This housing holds the three contacts at the end of a servo's lead and guides them onto the receiver's pins, which are 0.64 mm square in one row at 2.54 mm pitch. We fit 100,000 a year.

The contacts are bought, crimped to their wires and pushed in from behind. Each is 11 mm long, 1.55 mm wide and 1.2 mm high. A spring lance on its upper side, 1.2 mm wide, stands up 0.55 mm and ends 4 mm behind the contact's front; it must catch by itself and hold against a pull on the wire. It must also be possible to press it down from outside, to free a contact. People unplug it with two fingers inside a cramped fuselage. It carries 6 V and 1 A at most.

Nylon insulates, bends a little without cracking and fills thin walls, which here go down to about 0.4 mm. The body is 14 mm long, with a nose of 8 x 2.7 mm.

Three cavities, 1.95 x 1.58 mm at the mouth and cored from the rear, guide the contacts. They stop at a front wall of 0.8 mm, which has a 0.9 mm square entry for each pin, flared at its mouth to catch a pin that stands slightly off.

Over each cavity a window of 1.4 mm ends 5 mm behind the front face. The lance springs up into it and bears on that edge, with about 0.2 mm of play, so the contact can't back out. A pointed tool through the window presses it down again. The lance's tip stays below the outer face, level with a shallow groove.

The last 5 mm are raised by 0.6 mm and end in a rim, so that fingers can pull on the housing and not on the wires.

The model, in build123d:

```python
"""Plug housing. Its origin is the middle of its front face."""

from build123d import *

PLUG_PITCH, PLUG_L, PLUG_W, PLUG_T = 2.54, 14, 8, 2.7
PLUG_NOSE_L, PLUG_GRIP_H, PLUG_RIM = 9, 0.6, (0.7, 0.3)
WINDOW_X, WINDOW_W, GROOVE_DEPTH = (1.2, 5), 1.4, 0.2
CAVITY, PLUG_FRONT, PLUG_ENTRY = (1.95, 1.58), 0.8, 0.9


def level(z):
    return Plane.XY.offset(z)


def plug_cavities():
    """The three contact cavities, cored from the rear."""
    with BuildPart() as cavities:
        with BuildSketch(Plane.YZ.offset(PLUG_L)):
            with GridLocations(PLUG_PITCH, 0, 3, 1):
                Rectangle(*CAVITY)
        extrude(amount=PLUG_FRONT - PLUG_L, taper=0.5)
    return cavities.part


def plug_entries():
    """Entries for the receiver's 0.64 mm square pins at 2.54 mm pitch."""
    with BuildPart() as entries:
        for size, depth, taper in ((PLUG_ENTRY, PLUG_FRONT, 0), (PLUG_ENTRY + 0.4, 0.3, 35)):
            with BuildSketch(Plane.YZ):
                with GridLocations(PLUG_PITCH, 0, 3, 1):
                    Rectangle(size, size)
            extrude(amount=depth, taper=taper)
    return entries.part


with BuildPart() as plug:
    with BuildSketch(Plane.YZ):
        RectangleRounded(PLUG_W, PLUG_T, 0.25)
    extrude(amount=PLUG_NOSE_L)
    chamfer(plug.faces().sort_by(Axis.X)[0].edges(), 0.2)
    for x, grow in ((PLUG_NOSE_L, 0), (PLUG_L - PLUG_RIM[0], PLUG_RIM[1])):
        with BuildSketch(Plane.YZ.offset(x)):
            with Locations((0, PLUG_GRIP_H / 2)):
                RectangleRounded(PLUG_W + 2 * grow, PLUG_T + PLUG_GRIP_H + 2 * grow, 0.25)
        extrude(amount=PLUG_L - x)
    for x, depth in ((PLUG_NOSE_L, GROOVE_DEPTH), (WINDOW_X[1], PLUG_T / 2)):  # grooves and latch windows
        with BuildSketch(level(PLUG_T / 2)):
            with Locations(((WINDOW_X[0] + x) / 2, 0)):
                with GridLocations(0, PLUG_PITCH, 1, 3):
                    Rectangle(x - WINDOW_X[0], WINDOW_W)
        extrude(amount=-depth, mode=Mode.SUBTRACT)
    add(plug_cavities(), mode=Mode.SUBTRACT)
    add(plug_entries(), mode=Mode.SUBTRACT)

result = plug.part
```
